- Receives a drone's plug-in arm at the end of a hub stub. Needed: 1,800 a year.
- Datum: the face where arm and socket meet; distances run into the hub.
- Stub: bore 39.8 mm, outside 41 mm, ending at 5.5 mm. Bonded, with four M3 × 4 mm screws, set in the wet epoxy, at 18.5 mm, 45° from the top.
- Arm: pilot 31.94 mm across, 25 mm long. An O-ring of 31.5 × 1.5 mm sits round it at the face.
- Hand collar: M45 × 1, engaging the first 5 mm.
- Key pin: 3 × 5 mm, on top at 8 mm, tip at radius 14.6 mm.
- Connector holder: disc 28.6 × 1.2 mm, back face at 30.9 mm. Its lug, 2.8 mm wide, points down to radius 15.7 mm. A light snap ring for a 29 mm bore, 0.5 mm thick and 30 mm across in its groove, retains it.
- Load: 75 N upward, 259.5 mm outside the face. Rain outside.

75 N × 259.5 mm puts 19.5 N m into this piece, and the pilot bore must stay round and true to the bonded outside. That calls for turning from 6061-T6 bar in two chuckings. Anodising protects it.

The bore is 32 mm, which gives the pilot 0.06 mm of play. At the face, a seat 34.3 mm across and 2.1 mm deep squeezes the O-ring by about a fifth. Behind the bore are the holder's 29 mm seat, its ring groove and a 3.4 mm milled notch for the lug. The notch reaches radius 16.2 mm and breaks through the rear waist, whose outside is at 15.8 mm, in a window of about 2.3 × 4 mm. It opens only into the space inside the glued stub, where no rain gets.

The outside is 39.4 mm and leaves a 0.2 mm glue gap. Between three bonding lands it is waisted to save mass. The waist nearest the face, 33.6 over 32 mm, would see 19,500 / 660 mm³ = 30 MPa if it carried all the bending. The middle land keeps 3.7 mm of wall for the M3 threads. The key's hole is 0.03 mm under size, for a press fit.

CAD program (CadQuery, mm):

```python
"""Hub socket, turned about z. The face is at z = 0, the hub lies toward -z, and +x is the top."""

import cadquery as cq

GLUE = 0.2  # bond line
HUB_WALL = 0.6  # two pressings, butt-welded by laser in the plane of the arms and dressed flush
ROOT_D = 41
STUB_END = 235
JOINT_R = 240.5
COLLAR_W = 9
THREAD_D = 45
THREAD_P = 1
THREAD_L = 5
PILOT_D = 32
PILOT_L = 25
PILOT_END_GAP = 0.5
LEAD_IN, SMALL_EDGE = 0.5, 0.3
SCREW_RING, SCREW_ANGLES = 18, (45, 135, 225, 315)  # the ring's distance from the collar's middle, into the hub
COLLAR_MID = COLLAR_W / 2 - THREAD_L
SOCKET_D = ROOT_D - 2 * (HUB_WALL + GLUE)  # the stubs are welded over copper plugs, which size their bores
SOCKET_HEAD, SOCKET_L, SOCKET_LIP_D = JOINT_R - STUB_END - GLUE, 32, 26.5
SOCKET_WAISTS = ((31.6, -30.5, -26.5), (33.6, -26.5, -21), (33.6, -16, -10.5))  # diameter, from and to
SEAL_SEAT_D = 34.3
SEAL_SEAT_L = 2.1
KEY_D = 3
KEY_AT = -8
KEY_PRESS = 0.03
HOLDER_SEAT_D = 29
HOLDER_T = 1.2
NOTCH_W = 3.4
ARM_HOLDER_AT = -4
CIRCLIP_D = 30
CIRCLIP_GROOVE_W = 0.6
MT60_BODY_L, MT60_NOSE_L = 8, 8
HUB_HOLDER_AT = ARM_HOLDER_AT - 2 * (HOLDER_T + MT60_BODY_L) - MT60_NOSE_L - PILOT_END_GAP


def chamfered(*corners):
    """The points of a turned outline; a corner given as (diameter, z, size) is chamfered."""
    points = [cq.Vector(corner[0] / 2, corner[1]) for corner in corners]
    outline = []
    for k, (corner, point) in enumerate(zip(corners, points)):
        beside = (points[k - 1], points[(k + 1) % len(points)])
        outline += [point + (other - point).normalized() * corner[2] for other in beside] if len(corner) > 2 else [point]
    return [(p.x, p.y) for p in outline]


def groove(inner_d, outer_d, start, end):
    """The ring between two diameters that a groove takes out."""
    return cq.Workplane("XY", origin=(0, 0, start)).circle(outer_d / 2).circle(inner_d / 2).extrude(end - start)


SOCKET_FLOOR = -PILOT_L - PILOT_END_GAP
THREAD_EDGE = 0.7 * THREAD_P
HUB_GROOVE_AT = HUB_HOLDER_AT + HOLDER_T


def make_socket():
    socket = (
        cq.Workplane("XZ")
        .polyline(chamfered(
            (SOCKET_LIP_D, -SOCKET_L), (SOCKET_D, -SOCKET_L, LEAD_IN), (SOCKET_D, -SOCKET_HEAD), (THREAD_D, -SOCKET_HEAD, THREAD_EDGE), (THREAD_D, 0, THREAD_EDGE),
            (SEAL_SEAT_D, 0, SMALL_EDGE), (SEAL_SEAT_D, -SEAL_SEAT_L), (PILOT_D, -SEAL_SEAT_L, SMALL_EDGE), (PILOT_D, SOCKET_FLOOR), (HOLDER_SEAT_D, SOCKET_FLOOR, LEAD_IN),
            (HOLDER_SEAT_D, HUB_HOLDER_AT), (SOCKET_LIP_D, HUB_HOLDER_AT)))
        .close()
        .revolve(360, (0, 0, 0), (0, 1, 0))
    )
    for d, start, end in SOCKET_WAISTS:
        socket = socket.cut(groove(d, THREAD_D, start, end))
    socket = socket.cut(groove(SOCKET_LIP_D, CIRCLIP_D, HUB_GROOVE_AT, HUB_GROOVE_AT + CIRCLIP_GROOVE_W))

    notch = (
        cq.Workplane("XY", origin=(0, 0, SOCKET_FLOOR))
        .center(-HOLDER_SEAT_D / 4, 0)
        .slot2D(HOLDER_SEAT_D / 2 + NOTCH_W, NOTCH_W)
        .extrude(-SOCKET_L)
    )
    socket = socket.cut(notch)

    screw_hole = cq.Workplane("YZ", origin=(0, 0, COLLAR_MID - SCREW_RING)).circle(3 / 2).extrude(ROOT_D / 2)
    for angle in SCREW_ANGLES:
        socket = socket.cut(screw_hole.rotate((0, 0, 0), (0, 0, 1), angle))

    key_hole = cq.Workplane("YZ", origin=(0, 0, KEY_AT)).circle((KEY_D - KEY_PRESS) / 2).extrude(ROOT_D)
    return socket.cut(key_hole)


result = make_socket()
```
